- Carries two cleaning heads on a robot's tool flange, 840 mm apart. Datum: flange axis and flange face; y runs along the row of heads.
- Flange: 75 across, 50 bore, eight M4 threads on a 56 circle, the first on the x axis; a 4 mm pin on the same circle at 22.5 degrees stands 7 mm out.
- Heads: at y = ±420, each on a round foot of 72, held by three M6 screws on a 56 circle, the first on the x axis. Each weighs 2.4 kg.
- Four hose clamps at y = ±64 and ±330, each with two M5 screws, 38 apart in x.
- A hose bundle of 17 mm comes through the flange.
- With the row level, the heads may sag by 0.4 mm. The flange turns it with up to 80 N m.
- CO2 cold nearby; 400 a year.

Sag settles the section. A head weighs 23.5 N, and 383 mm of bar stand free beyond the flange. A bar of 100 by 15 in 6061 sags by 0.23 mm under the head and 0.07 under itself. At 12 thick it would be about 0.56, too much.

That section is standard flat bar, so I saw off 920 mm and mill the rest. The width takes the 75 mm flange and the 72 mm feet with room at the sides.

A recess of 75 by 2 centres the bar on the flange, and a 4.1 hole for the pin only sets its angle. The passage is 46, smaller than the flange's 50: this leaves 2.7 mm of metal beside the M4 holes, where 50 would leave 0.7.

The M5 threads for the clamps go right through. The long edges are broken by 0.5 on both sides, as the hoses lie close to them.

The model, in build123d:

```python
"""Crossbar. z = 0 is its side toward the robot and z points away from it; the flange face lies at z = 2, on the floor of the recess."""

import math
from collections import namedtuple
from build123d import *

STOCK = 3  # machining stock on castings
LEAD = 0.6  # lead-in chamfer of seats
EDGE_BREAK = 0.5  # on open cut edges of pieces that are not tumbled
PLAY = 0.04  # added to the diameter of the recess for the flange
PITCH = {3: 0.5, 4: 0.7, 5: 0.8, 6: 1, 8: 1.25, 10: 1.5, 12: 1.75, 16: 2}
CLEAR = {3: 3.4, 4: 4.5, 5: 5.5, 6: 6.6, 8: 9, 10: 11, 12: 13.5, 16: 18}
CUT = Mode.SUBTRACT
O = (0, 0)


def way(up):
    return Vector(*(int(up[0] + "1") * (axis == up[1]) for axis in "XYZ"))


def spot(up, level, p=O):
    xyz = list(p)
    xyz.insert("XYZ".index(up[1]), level)
    return Vector(*xyz)


def on(up, level, p=O, spin=0):
    """The place on a side whose z looks out of it."""
    return Plane(spot(up, level, p), way("+Y" if up[1] == "X" else "+X"), way(up)).location * Rot(0, 0, spin)


def polar(r, angle, at=O):
    return at[0] + r * math.cos(math.radians(angle)), at[1] + r * math.sin(math.radians(angle))


def ring(n, d, start=0, at=O):
    return [polar(d / 2, start + 360 * k / n, at) for k in range(n)]


def disc(d, at=O):
    return [(*at, d / 2)]


def oblong(u0, v0, u1, v1, r):
    return [(u0 + r, v0 + r, r), (u1 - r, v0 + r, r), (u1 - r, v1 - r, r), (u0 + r, v1 - r, r)]


def slot(a, b, width):
    return disc(width, a) + disc(width, b)


def grown(arcs, by):
    return [(u, v, r + by) for u, v, r in arcs]


def sweeps(arcs):
    """Each arc of an outline with the angles at which it starts and ends."""
    normals = [math.degrees(math.atan2(b[1] - a[1], b[0] - a[0]) - math.acos((a[2] - b[2]) / math.dist(a[:2], b[:2]))) for a, b in zip(arcs, arcs[1:] + arcs)]
    return [((u, v), r, a, a + ((b - a) % 360 if r > 0 else -((a - b) % 360))) for (u, v, r), a, b in zip(arcs, normals[-1:] + normals, normals)]


def sketch(arcs, up="+Z", level=0):
    if len(arcs) == 1:
        return Face(Wire.make_circle(arcs[0][2], Plane(on(up, level, arcs[0][:2]))))
    runs = [[spot(up, level, polar(r, t, at)) for t in (a, (a + b) / 2, b)] for at, r, a, b in sweeps(arcs)]
    return Face(Wire([e for run, after in zip(runs, runs[1:] + runs) for e in (Edge.make_three_point_arc(*run), Edge.make_line(run[2], after[0]))]))


def prism(arcs, up, foot, top):
    return Solid.extrude(sketch(arcs, up, foot), spot(up, top) - spot(up, foot))


def chamfered(profile):
    """The points (r, z) of a turned profile, given as (diameter, z) or (diameter, z, chamfer)."""
    points, out = [Vector(p[0] / 2, p[1]) for p in profile], []
    for given, before, p, after in zip(profile, points[-1:] + points, points, points[1:] + points):
        out += [p + (q - p).normalized() * given[2] for q in (before, after)] if len(given) > 2 else [p]
    return [(p.X, p.Y) for p in out]


def half_section(profile):
    return Face(Wire.make_polygon([(r, 0, z) for r, z in chamfered(profile)]))


def turned(profile, place=Location()):
    return Solid.revolve(half_section(profile), 360, Axis.Z).moved(place)


Holes = namedtuple("Holes", "up level points d depth kind thread pitch", defaults=("drill", 0, 0))
Seat = namedtuple("Seat", "up level at d top cored lead", defaults=(0, LEAD))  # a bore down to level; cored: already open inside
Pocket = namedtuple("Pocket", "up level arcs top cutter")
Contour = namedtuple("Contour", "up level arcs top cutter")  # cut round the outside
Facing = namedtuple("Facing", "up level box stock", defaults=(STOCK,))
Notches = namedtuple("Notches", "up level runs width top")  # each runs from outside the piece to its round end


def tapped(up, level, points, m, thread, drilled=0, pitch=0):
    pitch = pitch or PITCH[m]
    return Holes(up, level, points, m, drilled or thread + 3 * pitch, "tap", thread, pitch)


def clearance(up, level, points, m, depth):
    return Holes(up, level, points, CLEAR[m], depth + 1)


def removed(f):
    """The metal that a machined feature takes away."""
    sign = int(f.up[0] + "1")
    if isinstance(f, Facing):
        return [prism(oblong(*f.box, 1), f.up, f.level, f.level + sign * (f.stock + 2))]
    if isinstance(f, Pocket):
        return [prism(f.arcs, f.up, f.level, f.top + sign * 2)]
    if isinstance(f, Notches):
        return [prism(slot(*ends, f.width), f.up, f.level, f.top + sign * 2) for ends in f.runs]
    if isinstance(f, Contour):
        return [prism(grown(f.arcs, f.cutter), f.up, f.level, f.top + sign * 2) - prism(f.arcs, f.up, f.level, f.top + sign * 2)]
    if isinstance(f, Seat):
        h, mouth = abs(f.top - f.level), f.d + 2 * f.lead
        rim = [(f.d, h - f.lead), (mouth, h)] if f.lead else []
        return [turned([(0, 0), (f.d, 0), *rim, (mouth, h + 0.5), (0, h + 0.5)], on(f.up, f.level, f.at))]
    core = f.d - f.pitch
    point = core / 2 * math.tan(math.radians({"flat": 0, "spot": 31}.get(f.kind, 20)))
    thread = [(f.d, -f.thread), (core, -f.thread)] if f.thread else []
    return [turned([(0, 0.5), (f.d, 0.5), *thread, (core, -f.depth), (0, -f.depth - point)], on(f.up, f.level, p)) for p in f.points]


def machine(features, *places):
    """Cuts faces, seats and holes into the piece that is being built."""
    for f in features.values():
        add([metal.moved(place) for place in places or [Location()] for metal in removed(f)], mode=CUT)


CLAMP_PITCH = 38


def clamp_holes(at, spin=0):
    return ring(2, CLAMP_PITCH, spin, at)


def break_edges(body):
    """Chamfers the edges of both faces of the plate that is being built."""
    levels = body.edges().group_by(Axis.Z)
    chamfer(levels[0] + levels[-1], EDGE_BREAK)


def pierce(points, d, t):
    add([prism(disc(d, p), "+Z", -1, t + 1) for p in points], mode=CUT)


FLANGE_D, FLANGE_HOLES, FLANGE_DOWEL = 75, ring(8, 56), polar(28, 22.5)
BAR_T = 15
BAR_W = 100
BAR_L = 920
HEAD_Y = (-420, 420)
BAR_CLAMPS = [(0, y) for y in (-64, -330, 64, 330)]
SPACER_SCREWS = ring(3, 56)
BAR_PASSAGE = 46
CROSSBAR_CUTS = {
    "flange pilot": Seat("-Z", 2, O, FLANGE_D + PLAY, 0),
    "hose passage": Seat("-Z", BAR_T + 0.5, O, BAR_PASSAGE, 2),
    "flange screw holes": clearance("-Z", 2, FLANGE_HOLES, 4, BAR_T - 2),
    "dowel hole": Holes("-Z", 2, [FLANGE_DOWEL], 4.1, BAR_T - 1),
    "clamp threads": tapped("-Z", 0, [p for at in BAR_CLAMPS for p in clamp_holes(at)], 5, BAR_T + 2),
    "spacer screw holes": clearance("-Z", 0, [(u, y + v) for y in HEAD_Y for u, v in SPACER_SCREWS], 6, BAR_T),
}

with BuildPart() as bar:
    with Locations((0, 0, BAR_T / 2)):
        Box(BAR_W, BAR_L, BAR_T)
    pierce([O], BAR_PASSAGE, BAR_T)
    break_edges(bar)
    machine(CROSSBAR_CUTS)

result = bar.part
```
